Two beams under the floor of a container substation carry its 2.85 t transformer. You design the beam; both are the same.

It spans the 2,238 between the inner faces of the front and rear base rails. The rails are 140 high, and a 4 mm floor plate lies flush with their tops, so 136 remain under the plate. Nothing may hang below the rails.

The transformer stands on rubber pads on the plate. Two M16 bolts come down through pad and plate into each beam, at 740 and 1,560 from the front rail. Their nuts are put on from beneath and must be within reach of a spanner.

Count the transformer's weight twice, for the crane's jerk: 2 × 2,850 × 9.81 / 4 = 14 kN at each bolt. The air below is that of a cable trench. Yearly need: 240.

Bending rules this part. With 14 kN at both bolts, the front rail carries 13.6 kN, so the moment at the first bolt is 13.6 × 0.74 = 10.1 kN m.

I use a channel, 120 high, 60 wide and 6 thick, sawn to length and welded between the rails. It leaves 16 free below. Its open side lets a spanner reach the nuts under the upper flange, which a closed tube would not.

The bolt holes, 17.5 wide, weaken the upper flange just where the moment is greatest. There the section modulus falls from 49.5 to about 40 cm³, and the stress is 10,100 / 40 = 250 MPa. S235 would yield, so the channel is S355.

The holes lie 35 from the channel's back. That leaves room for the nut beside the web, but the load then tends to twist the channel. The floor plate, welded on top, holds it upright. Both holes are drilled in a jig, as they must meet those in plate and transformer.

The part in FreeCAD (millimetres):

```python
"""Bearer. It lies along y, with y = 0 and z = 0 at its middle; the front rail's inner face is at y = -1119.
TX_Y and MID_Y count from that rail's outer face."""

import FreeCAD as App
import Part
from FreeCAD import Vector

DOWN = Vector(0, 0, -1)


def row(count, pitch, middle=0):
    return [middle + (i - (count - 1) / 2) * pitch for i in range(count)]


def span(size, middle=0):
    return (middle - size / 2, middle + size / 2)


CLEAR = {6: 6.6, 8: 9, 10: 11, 12: 13.5, 16: 17.5}
WIDTH = 2438
RAIL = 100
MID_Y = WIDTH / 2
INNER_W = WIDTH - 2 * RAIL
CROSS_H = 120
BEARER_W, BEARER_T, BEARER_GAUGE = 60, 6, 35  # channels under the transformer's pads; the bolts stand BEARER_GAUGE from their backs
TX_Y = 1250
GAUGE = 820
SKID_YS = row(2, GAUGE)


def block(xs, ys, zs):
    size = [abs(b - a) for a, b in (xs, ys, zs)]
    return Part.makeBox(*size, Vector(min(xs), min(ys), min(zs)))


def holes(shape, d, places, way, depth):
    return shape.cut([Part.makeCylinder(d / 2, depth, p, way) for p in places])


def floor_channel(wide, wall):
    """A length of rolled channel, with its back on x = 0."""
    outer = block((0, wide), span(INNER_W), span(CROSS_H))
    inner = block((wall, wide), span(INNER_W), span(CROSS_H - 2 * wall))
    return outer.cut(inner)


def bearer_holes():
    return [Vector(BEARER_GAUGE, TX_Y + y - MID_Y, CROSS_H / 2) for y in SKID_YS]


p = floor_channel(BEARER_W, BEARER_T)
p = holes(p, CLEAR[16], bearer_holes(), DOWN, BEARER_T)

result = p
Part.show(result)
```
